The rotor of a small camera drone is driven by a crown gear on its shaft. Heights are from the motor's axis, which crosses the rotor's axis at right angles.

An acetal pinion drives it from above: 9 teeth, module 0.4, 20°, profile shift +0.3, toothed from 6.5 to 9.3 mm out and tapering to the crossing point. We need 5 to 1, with 0.14 mm total backlash shared equally.

The steel shaft measures 1.99 mm, is plain where the gear sits and has a 3.2 mm head whose upper face is at −3.5. The lower bearing starts at +0.2; its inner ring is 3.1 mm across and takes the rotor's upward pull, about 2.3 N with a preload spring. Two screws pass with their near sides 9.4 mm from the axis.

Torque reaches 16 mN m when the rotor is blocked; running speed is up to 7,500 rpm, greased. Quantity: 400,000 a year.

Five to one on nine teeth makes 45 teeth, with a pitch radius of 9 mm at module 0.4. The rim ends at about 9 mm, which clears the passing screws by some 0.35 mm. The teeth run inward to 6.5 mm and get shallower toward the axis, to suit the tapered pinion. Their profile shift is −0.3. At 16 mN m the tooth force is 16 / 7.75, about 2 N.

I mould it in nylon, which pairs well with an acetal pinion. The 1.92 mm bore is pressed on the shaft down to its head.

The shaft is plain here, so the press alone must hold the torque. With a 1.95 mm bore it would be too weak. Damp nylon swells, which leaves about 0.027 mm of the 0.04 mm interference, and relaxes to some 500 MPa. That makes 3.5 MPa on 2.8 mm of hub, and with a friction of 0.2 it holds 0.2 × 3.5 × π × 1.99² / 2 × 2.8, about 12 mN m against 16. At 1.92 mm, about 0.057 of 0.07 mm is left, which makes 7.5 MPa and holds about 26 mN m.

Pressed on dry, this bore would stretch by 0.07 / 1.92, or 3.6%, close to the 4% or so at which dry nylon yields. The gears are therefore conditioned in damp air before they are pressed on. The stretch is then about 3%, and damp nylon yields only far beyond that.

The hub also carries the rotor's pull into the bearing. Its top therefore narrows to 2.8 mm, so it touches only the inner ring and never the shield or outer ring.

The web is 1.1 mm thick with five windows between the spokes, to save weight in a part that spins. Teeth and bore are in the same half of the mould, so the teeth run true. The gate is on the hub's underside, away from the teeth.

CAD program (CadQuery, mm):

```python
"""Crown gear."""

import math
import cadquery as cq

MODULE, PINION_TEETH, GEAR_TEETH, SHIFT, BACKLASH, PRESSURE = 0.4, 9, 45, 0.3, 0.14, 20
GEAR_R, GEAR_INNER = MODULE * GEAR_TEETH / 2, 6.5
GEAR_BOTTOM, GEAR_HUB, SPOKES = -3.5, 4.4, 5
TOWER_Z = (0.2, 11.3)
SHAFT_D = 2


def tan(angle):
    return math.tan(math.radians(angle))


cone = math.atan2(PINION_TEETH, GEAR_TEETH)
pitch_z = -MODULE * PINION_TEETH / 2
tip, root = (pitch_z + depth * MODULE / math.cos(cone) for depth in (0.9 - SHIFT, -1.15 - SHIFT))
gap = lambda z: (math.pi * MODULE / 2 + 2 * SHIFT * MODULE * tan(PRESSURE) + BACKLASH / 2) / 2 + (z - pitch_z) * math.cos(cone) * tan(PRESSURE)
ends = [
    cq.Wire.makePolygon(
        [cq.Vector(f * GEAR_R, s * f * gap(z), f * z) for s, z in ((-1, root), (1, root), (1, tip + 0.1), (-1, tip + 0.1))],
        close=True,
    )
    for f in (0.68, 1.05)
]
space = cq.Solid.makeLoft(ends, True)
spaces = cq.Workplane("XY").polarArray(0, 0, 360, GEAR_TEETH).eachpoint(lambda loc: space.moved(loc))

window = (
    cq.Workplane("XY", origin=(0, 0, GEAR_BOTTOM - 1))
    .polyline([(2.9, -1.1), (5.3, -2.8), (6.0, 0), (5.3, 2.8), (2.9, 1.1)])
    .close()
    .extrude(1 - GEAR_BOTTOM)
    .edges("|Z").edges("<X").fillet(0.4)
    .edges("|Z").edges("<Y or >Y").fillet(0.5)
    .edges("|Z").edges(">X").fillet(5)
    .val()
)
windows = cq.Workplane("XY").polarArray(0, 0, 360, SPOKES).eachpoint(lambda loc: window.moved(loc))

web, bore = GEAR_BOTTOM + 1.1, SHAFT_D / 2 - 0.04  # the press still holds a blocked rotor when the nylon is damp
gear = (
    cq.Workplane("XZ")
    .polyline([
        (bore + 0.2, GEAR_BOTTOM), (GEAR_R + 0.05, GEAR_BOTTOM), (GEAR_R, tip), (GEAR_INNER, tip * GEAR_INNER / GEAR_R), (GEAR_INNER - 0.1, web),
        (GEAR_HUB / 2, web), (GEAR_HUB / 2 - 0.1, -0.4), (1.45, -0.4), (1.4, TOWER_Z[0]), (bore, TOWER_Z[0]), (bore, GEAR_BOTTOM + 0.3),
    ])
    .close()
    .revolve(360, (0, 0, 0), (0, 1, 0))
    .cut(spaces)
    .cut(windows)
)

result = gear
```
